Please design the retainer for the plain end of a hook's pivot pin.

The pin is 19.94 mm in diameter and passes through two steel lugs with 20 mm holes. It has a head on one side. On the other its end is flush with the lug's outer face, and has an M6 thread in the middle, 14 mm deep. An M6 × 16 cap screw with a 0.7 mm lock washer, 10 mm across, is supplied.

The pin must not work its way out. Assume 500 N along it, from a hook that rubs sideways. A fitter must be able to take the pin out with one key. It works indoors, in damp air and cement dust. 80 a year.

A disc on the pin's end that is wider than the lug's hole is all it takes, and the one screw releases it. It is 28 mm in diameter, so it overlaps the 20 mm hole by 4 mm all round.

A common M6 washer is too small to cover the hole. At 4 mm thick the disc stays flat under 500 N, and the M6 × 16 screw still has about 11 mm of thread in the pin, short of the 14 mm available. The hole is 6.6 mm, which leaves the 10 mm lock washer a full seat.

I turn and drill it from C45 bar; at 80 a year, parting off a bar is quick and needs no tooling. It is blackened. That gives modest protection against damp, so it should be oiled when it is fitted.

The part in build123d (millimetres):

```python
"""End washer."""

from build123d import *

CLEAR = {4: 4.5, 5: 5.5, 6: 6.6, 8: 9, 10: 11, 12: 13.5, 14: 15.5, 16: 17.5, 20: 22}  # ISO 273 holes
END_WASHER = (28, 4)
CUT = Mode.SUBTRACT


def disc(diameter, z0, z1, mode=Mode.ADD):
    """Adds or cuts a cylinder from z0 to z1 at the current locations."""
    with Locations((0, 0, (z0 + z1) / 2)):
        Cylinder(diameter / 2, abs(z1 - z0), mode=mode)


outside = END_WASHER[0]
inside = CLEAR[6]
z0 = 0
z1 = END_WASHER[1]
edge = 0

with BuildPart() as piece:
    disc(outside, z0, z1)
    disc(inside, z0, z1, CUT)
    if edge:
        chamfer(piece.edges().filter_by(GeomType.CIRCLE).group_by(SortBy.RADIUS)[-1], edge)

result = piece.part
```
